A hollow stub axle that carries one end of a driven roller and lets the motor's housing through its middle. From the roller's centre plane, the bearing (50 × 65 × 12 mm) lies from 55 to 67 mm and must be held both ways; a rotating plate with a 57 mm hole follows up to 70 mm. The fork's ring has its inner face at 96.5 mm, a 53 mm bore, and six M4 screws on a 66 mm circle that come from outside and reach 7.5 mm past that face. The motor housing is a 44 mm tube that needs guiding near the bearing. The bearing carries 180 N across and 216 N along the axle, and the fork's leg twists the axle with about 9 N·m. It is used outdoors, 12 a year.

Everything here is round and coaxial except the screw lugs, so it is turned from 6061 bar and the lugs are milled.

The 49.99 mm journal takes the bearing against a 55 mm shoulder at 67 mm, and the body passes through the plate's hole with 1 mm all round. A snap ring in a 48.8 mm groove holds the other face. At 216 N the groove's side has about 2 MPa.

At the fork, a 1.5 mm spigot centres the cup in the 53 mm bore. Six lugs behind the ring are 10 mm deep, so the screws find their 7.5 mm of thread.

The bore is 44 mm for 18 mm of length under the bearing, enough to guide the tube, with a lead-in. Beyond that it opens to 50 mm, which saves metal and leaves a 2.5 mm wall. Bending there is 180 × 35.5 = 6.4 N·m, plus 9 N·m from the leg: about 3 MPa. The weakest place is the step before it: the 49.99 mm journal ends at 67 mm and the 50 mm bore starts at 69 mm, so only a ring 2 mm thick joins the two walls. There 180 × 7 = 1.3 N·m, plus 9 N·m, and the 216 N along the axle make at most 6.6 N per mm round the 50 mm circle. Over the 2.75 mm between the middles of the walls, that bends the ring with about 27 MPa, a tenth of the 275 MPa at which 6061-T6 yields.

CAD program (build123d, mm):

```python
"""Cup far."""

from math import atan2, cos, hypot, radians, sin
from build123d import *

RUN = 0.04
EDGE = 0.5
CLIP_PLAY = 0.1
LEG_T = 6
LEG_OUT = 101.5
RING_D, RING_BORE, RING_CIRCLE = 78, 53, 66
RING_FACING = 1
CUP_D = 55
CUP_MOUTH = 50
CUP_LUG = (17, 10)
CUP_THROAT = (51, 69)  # from and to where the far cup guides the motor's tube
CUP_SPIGOT = 1.5
STAR_FACE = 70
STAR_PLATE_T = 3
MAIN_BEARING, RACE_SHOULDER = (50, 65, 12), 54  # 3810: its two rows hold the cup square against the leg's twist
SNAP_RING = (48.8, 1.5, 2.3, 4)  # SW 50: groove, thickness, width and gap
MOUNT_D = 44
LEAD_IN = 0.8


def polar(length, angle, start=(0, 0)):
    return start[0] + length * cos(radians(angle)), start[1] + length * sin(radians(angle))


LEG_IN = LEG_OUT - LEG_T
CUP_SEAT = LEG_IN + RING_FACING
HUB_FACE = STAR_FACE - STAR_PLATE_T
MAIN_BEARING_AT = HUB_FACE - MAIN_BEARING[2]
SNAP_RING_AT = MAIN_BEARING_AT - CLIP_PLAY - SNAP_RING[1]


def corner(sketch, x, y):
    return sketch.vertices().sort_by_distance((x, y, 0))[0]


def section(*corners):
    """Half section of a turned piece, as (diameter, z); a third number chamfers that corner."""
    with BuildSketch() as shape:
        with BuildLine():
            Polyline(*[(c[0] / 2, c[1]) for c in corners], close=True)
        make_face()
        for d, z, size in (c for c in corners if len(c) > 2):
            chamfer(corner(shape, d / 2, z), size)
    return Plane.XZ * shape.sketch


def ring_of(circle, count, start=0):
    return [polar(circle / 2, start + k * 360 / count) for k in range(count)]


def star(valley, tip, width, root_r, tip_r):
    with BuildSketch() as shape:
        with PolarLocations(0, 6):
            Rectangle(tip / 2, width, align=(Align.MIN, Align.CENTER))
        Circle(tip / 2, mode=Mode.INTERSECT)
        Circle(valley / 2)
        fillet([v for v in shape.vertices() if abs(hypot(v.X, v.Y) - valley / 2) < 0.01], root_r)
        if tip_r:
            fillet([v for v in shape.vertices() if abs(hypot(v.X, v.Y) - tip / 2) < 0.01 and abs(sin(3 * atan2(v.Y, v.X))) > 0.01], tip_r)
    return shape.sketch


def make_cup(shoulder, inner_end):
    """A hollow stub axle, with six lugs behind the fork's ring and a spigot in it."""
    journal, spigot, top = MAIN_BEARING[0] - 0.01, RING_BORE - RUN, CUP_SEAT + CUP_SPIGOT
    with BuildPart() as cup:
        extrude(Plane.XY.offset(CUP_SEAT - CUP_LUG[1]) * star(CUP_D + 1, RING_D, CUP_LUG[0], 4, 0), CUP_LUG[1])
        Hole(CUP_D / 2 - 1)
        revolve(section((CUP_MOUTH, top), (spigot, top, 0.3), (spigot, CUP_SEAT), (CUP_D, CUP_SEAT), (CUP_D, shoulder, (CUP_D - RACE_SHOULDER) / 2),
                        (journal, shoulder), *inner_end(journal)), Axis.Z)
        with Locations(*ring_of(RING_CIRCLE, 6)):
            Hole(2)
    return cup.part


(end, step), groove = CUP_THROAT, SNAP_RING[0]

result = make_cup(HUB_FACE, lambda journal: [(journal, MAIN_BEARING_AT), (groove, MAIN_BEARING_AT), (groove, SNAP_RING_AT), (journal, SNAP_RING_AT),
                                           (journal, end, EDGE), (MOUNT_D, end, EDGE), (MOUNT_D, step, LEAD_IN), (CUP_MOUTH, step)])
```
